Three motor leads need holding where they leave the housing, so that a 20 N tug on one never reaches its solder joint. Heights are from the leads' centre plane, distances from the motor's axis along the middle lead.

The housing offers a flat saddle at height 0, 22 mm wide, from radius 20.2 to the rim. The rim runs from radius 25 to 27.5 and is 4 high, with a notch 11 wide. The saddle has half-round beds: 2.5 mm in diameter for the sleeves out to 25.6, then 1.6 mm for the leads. The leads are 1.6 mm silicone, 3.5 apart. Their sleeves are 2.3 mm across and end at 25.5. Two 2.2 × 6.5 tapping screws, heads 1.8 high, go in at 21.1, 8 mm either side.

A rotor passes at height 5.5. Room air up to 40 °C enters here. Make 50 a year.

The clamp closes the notch and the top half of the beds in one piece. A block 10.6 mm wide fills the notch with 0.2 mm of play a side and ends level with the rim at 4 mm, so the rotor clears it by 1.5 mm.

Ears 2.2 mm thick reach to the full 22 mm for the screws. With their 1.8 mm heads they also end at 4 mm, and 4.3 mm of screw is left to bite in the saddle.

Underneath, 2.5 mm beds take the sleeves. Beyond 25.6 mm they step down to 1.6 mm grooves, set 0.2 mm lower than the leads' centres. Screwed home, the clamp squeezes the silicone by that 0.2 mm, and a pulled sleeve meets the step.

Alone, the squeeze would miss the 20 N. It grips only 1.9 mm of lead: about 1 MPa on 3 mm² is 3 N, which at a friction of 0.8 on two faces holds some 5 N. The other 15 N would reach the sleeve and its step through the solder joint. So the block has a tongue outside the rim, as wide as itself, 3 mm thick and 12 mm long, with all three grooves carried on beneath it. Between the grooves go two pairs of slots, centred at 30.5 and 36.5 mm, each slot 3 mm long and 1.5 mm wide, for a 2.5 mm cable tie round each lead: the middle lead's through the first pair, the outer leads' through the second and round the tongue's edges, where notches 0.8 mm deep keep them from sliding off. Drawn to 10 N, a tie presses its lead with 20 N, which at a friction of 0.8 on two faces holds 32 N, and the ears behind the rim take the pull.

The ties go on once the clamp is screwed home, with their heads on top, where they stand outside the rotor's radius of 26.5 mm. The walls between slots and grooves are only 0.2 mm at the bottom and may not print; nothing rests on them.

PLA is enough in 40 °C air. It is printed solid, grooves down, in 0.1 mm layers, because the squeeze is only two layers deep.

The part in FreeCAD (millimetres):

```python
"""Lead clamp."""

import math

import FreeCAD as App
import Part
from FreeCAD import Vector

PRINT_PLAY = 0.2  # a side, where something slides into a print
BASE_D, RIM_BORE, RIM_H, RIM_EDGE = 55, 50, 11.5, 0.6  # the housing's; RIM_H and LEAD_H count from its mounting face
OUTLET_W = 11
LEAD_H = 7.5
LEAD_PITCH = 3.5
SADDLE_R, SADDLE_W, GROOVE_PLAY = 20.2, 22, 0.1
CLAMP_T, CLAMP_GRIP, CLAMP_EDGE = 2.2, 0.2, 0.5  # seated, the clamp squeezes the leads' silicone wall by 30%
CLAMP_SCREW_X = 21.1
CLAMP_SCREW_SPAN = 16
CLAMP_HOLE = 2.4
TONGUE_L, TONGUE_T = 12, 3  # outside the rim; the leads are tied to it
TIE_SLOT_L, TIE_SLOT_W = 3, 1.5  # for cable ties 2.5 wide
TIE_ROWS = (30.5, 2), (36.5, 4)  # distance from the axis, and slots; the outermost two are notches in the tongue's edges
PHASES = 3
SLEEVE_D, SLEEVE_L, SPLICE_X = 2.3, 7, 18.5
LEAD_D = 1.6


def spread(count):
    """Positions across the leads, a lead pitch apart and centred on the axis."""
    return [(i - (count - 1) / 2) * LEAD_PITCH for i in range(count)]


def ring_piece(inner_r, outer_r, width, height):
    """The piece of a ring that lies within a strip along +x."""
    y = width / 2
    inner_x = math.sqrt(inner_r**2 - y**2)
    outer_x = math.sqrt(outer_r**2 - y**2)
    a, b = Vector(inner_x, -y, 0), Vector(outer_x, -y, 0)
    c, d = Vector(outer_x, y, 0), Vector(inner_x, y, 0)
    outline = Part.Wire([
        Part.LineSegment(a, b).toShape(),
        Part.Arc(b, Vector(outer_r, 0, 0), c).toShape(),
        Part.LineSegment(c, d).toShape(),
        Part.Arc(d, Vector(inner_r, 0, 0), a).toShape(),
    ])
    return Part.Face(outline).extrude(Vector(0, 0, height))


def lead_grooves(squeeze):
    """A bed for each splice, and beyond it a groove for the lead alone, out to the tongue's end."""
    step = SPLICE_X + SLEEVE_L + GROOVE_PLAY
    along_x = App.Rotation(Vector(0, 1, 0), 90)
    grooves = []
    for y in spread(PHASES):
        bed = Part.makeCylinder(SLEEVE_D / 2 + GROOVE_PLAY, step - SPLICE_X)
        bed.Placement = App.Placement(Vector(SPLICE_X, y, 0), along_x)
        groove = Part.makeCylinder(LEAD_D / 2, BASE_D / 2 + TONGUE_L + 1 - step)
        groove.Placement = App.Placement(Vector(step, y, -squeeze), along_x)
        grooves += [bed, groove]
    return grooves


CLAMP_SCREWS = [Vector(CLAMP_SCREW_X, side * CLAMP_SCREW_SPAN / 2, 0) for side in (-1, 1)]

# Block over the splices, which closes the notch in the rim
block_h = RIM_H - LEAD_H
tongue_w = OUTLET_W - 2 * PRINT_PLAY
block = ring_piece(SADDLE_R, BASE_D / 2, tongue_w, block_h)
top_arcs = [e for e in block.Edges if isinstance(e.Curve, Part.Circle) and abs(e.CenterOfMass.z - block_h) < 1e-4]
block = block.makeChamfer(RIM_EDGE, top_arcs)

# Tongue outside the rim, with slots for a cable tie round each lead
tongue = Part.makeBox(
    BASE_D / 2 + TONGUE_L - RIM_BORE / 2, tongue_w, TONGUE_T, Vector(RIM_BORE / 2, -tongue_w / 2, 0)
)
tie_slots = [
    Part.makeBox(TIE_SLOT_L, TIE_SLOT_W, TONGUE_T + 2, Vector(x - TIE_SLOT_L / 2, y - TIE_SLOT_W / 2, -1))
    for x, slots in TIE_ROWS
    for y in spread(slots)
]
tongue = tongue.cut(tie_slots)

# Ears for the screws
ears = ring_piece(SADDLE_R, RIM_BORE / 2 - PRINT_PLAY, SADDLE_W, CLAMP_T)
corners = [e for e in ears.Edges if abs(e.CenterOfMass.z - CLAMP_T / 2) < 1e-4]
ears = ears.makeFillet(CLAMP_EDGE, corners)
ears = ears.cut([Part.makeCylinder(CLAMP_HOLE / 2, CLAMP_T + 2, p - Vector(0, 0, 1)) for p in CLAMP_SCREWS])

clamp = block.fuse([tongue, ears]).removeSplitter()
clamp = clamp.cut(lead_grooves(CLAMP_GRIP)).removeSplitter()

result = clamp
Part.show(result)
```
